In a 100 A busbar joint, each of four pairs of copper jaws grips a 4 mm blade at either end, and one spring over each end must press both jaws with 25 to 60 N for years, in warm, enclosed air. The jaws are 1.5 mm thick and 16.5 mm wide, with outer faces 8.1 mm apart when empty and 8.9 mm apart round a blade, and their near edges lie 1.7 mm above the spring's seat; they are pushed in after the spring. Along the jaws the room is 10.7 mm, the cell's nearer wall stands 5.8 mm from the jaws' centre plane at the floor and 6.0 mm at the rim, and a stop on the lid lies 12.4 mm above the seat; at eight a joint, that makes 40,000 springs a year.

A U-shaped clip presses both jaws against each other, so the plastic cell carries none of the contact force and cannot relax it. It is formed on a multi-slide from hard 301 stainless strip, 10 x 0.6 mm. The inside radius of 2.4 mm is four times the thickness, which lets hard strip bend without cracking.

The legs lean inward by 10 degrees to crests 7.7 mm apart, and a blade spreads them to 8.9 mm. Each leg yields at its crest by 1 mm for about 53 N, so crests 8.3 mm apart, with 0.3 mm a side, would press with only about 16 N, 9 N too little. Here a blade spreads each leg by 0.6 mm, for which I estimate 32 N a jaw, to be tested. That stresses the back to 32 x 9.5 / 0.6 = 510 MPa, which hard 301 bears. The lean brings the crests in without a narrower back, so the bends stand 9.2 mm apart at the jaws' near edges and clear the 8.9 mm pair.

The crests stand 9.8 mm above the seat, close to the jaws' mid-width at 9.95 mm, so the jaws are not tipped. Beyond them the toes flare out by 19 degrees to a mouth of about 9 mm, which takes in the 8.1 mm pair. Round a blade their tips reach about 5.85 mm from the centre plane, just inside the cell's wall, which stands at 5.9 mm there. The clip is 12.2 mm high and fits under the lid's stop.

The model, in build123d:

```python
"""Jaw spring. z = 0 is at mid-thickness of its back, so the seat is at z = -0.3; the legs rise along +Z."""

from math import cos, radians, sin
from build123d import *

TUBE_WALL = 2
BLADE_T = 2 * TUBE_WALL
JAW_T = 1.5
JAW_R = 2
JAW_RAMP = 4
JAW_IN = 12
CLIP_T, CLIP_W, CLIP_R = 0.6, 10, 2.4  # U spring over each end of a pair
CLIP_LEG, CLIP_TOE, CLIP_IN, CLIP_OUT = 6, 1.5, 10, 19  # lengths and angles of its legs
CLIP_PRESS = 0.6  # a blade spreads each leg so far
CLIP_LEGS = [(90 + CLIP_IN, CLIP_LEG), (-CLIP_IN - CLIP_OUT, CLIP_TOE)]
JAW_LIFT = (2 * JAW_R + JAW_T) * (1 - cos(radians(JAW_IN))) + JAW_RAMP * sin(radians(JAW_IN))
JAW_Z = BLADE_T / 2 + JAW_LIFT
CLIP_BACK = 2 * (JAW_Z + JAW_T - CLIP_PRESS + (2 * CLIP_R + CLIP_T) * (1 - cos(radians(CLIP_IN))) + CLIP_LEG * sin(radians(CLIP_IN)) - CLIP_R)


def bent_strip(plane, thickness, radius, first, legs):
    """The edge of a symmetric strip: half a flat from the origin, then (turn, length) for each leg."""
    with BuildSketch(plane) as edge:
        with BuildLine():
            path = Line((0, 0), (first / 2, 0))
            for turn, length in legs:
                arc = JernArc(path @ 1, path % 1, radius + thickness / 2, turn)
                path = Line(arc @ 1, arc @ 1 + (arc % 1) * length)
            mirror(about=Plane.YZ)
        trace(line_width=thickness)
    return edge.sketch


with BuildPart() as spring:
    extrude(bent_strip(Plane.XZ, CLIP_T, CLIP_R, CLIP_BACK, CLIP_LEGS), CLIP_W / 2, both=True)

result = spring.part
```
